- What it does: covers the service opening in the roof of a robot's shoulder, through which the cable harness is changed.
- Datum: the middle of four M3 threads on a rectangle, 86 front to rear by 102 across, in a machined flat.
- The opening runs from 41 in front of the datum to 53 behind it, and 45 to each side.
- The flat begins 57 in front of the datum, with corners of 12 mm radius. Two lifting eyes with feet 13 across stand 22 in front of it and 70 to each side.
- Two flush screw heads lie in the flat, 34 and 52 behind the datum and 51 to one side.
- It must keep spatter out, and be bonded to the casting through its screws.
- Quantity: 300 a year.

The seat is flat and nothing stands out of the opening, so the lid is a flat plate. I cut it by laser from 2 mm DC01 steel, which shrugs off spatter and stays flat between four screws without ribs.

It measures 116 by 116, with 12 mm corners to match the seat. That overlaps the opening by 14 in front, 8 at the rear and 13 at the sides, and covers the two flush screws. Its edges stay 5.5 clear of the lifting eyes' feet, so the lid comes off with the eyes in place.

The four holes are 3.4 for M3. Toothed washers under the screw heads bite through the paint and bond the lid to the casting, so no earth lead has to be unplugged. The lid has no gasket: it stops spatter, but isn't watertight.

It is tumbled to break the edges, then painted.

CAD program (CadQuery, mm):

```python
"""Top lid. The front is toward -x, and the underside lies at z = 0; the datum, the middle of the four threads, is at x = 25, y = 0."""

import cadquery as cq

NEAR, FAR = -1, 1
SIDES = (NEAR, FAR)
CLEARANCE = {3: 3.4, 4: 4.5, 5: 5.5, 6: 6.6, 8: 9}
LID_T = 2
TOP_LID = (-30, 86, 58)  # from x, to x, half width
TOP_LID_SCREWS = [(x, s * 51) for x in (-18, 68) for s in SIDES]

x0, x1, half = TOP_LID

result = (
    cq.Workplane("XY")
    .center((x0 + x1) / 2, 0)
    .rect(x1 - x0, 2 * half)
    .extrude(LID_T)
    .edges("|Z")
    .fillet(12)
    .cut(
        cq.Workplane("XY")
        .pushPoints(TOP_LID_SCREWS)
        .circle(CLEARANCE[3] / 2)
        .extrude(LID_T)
    )
)
```
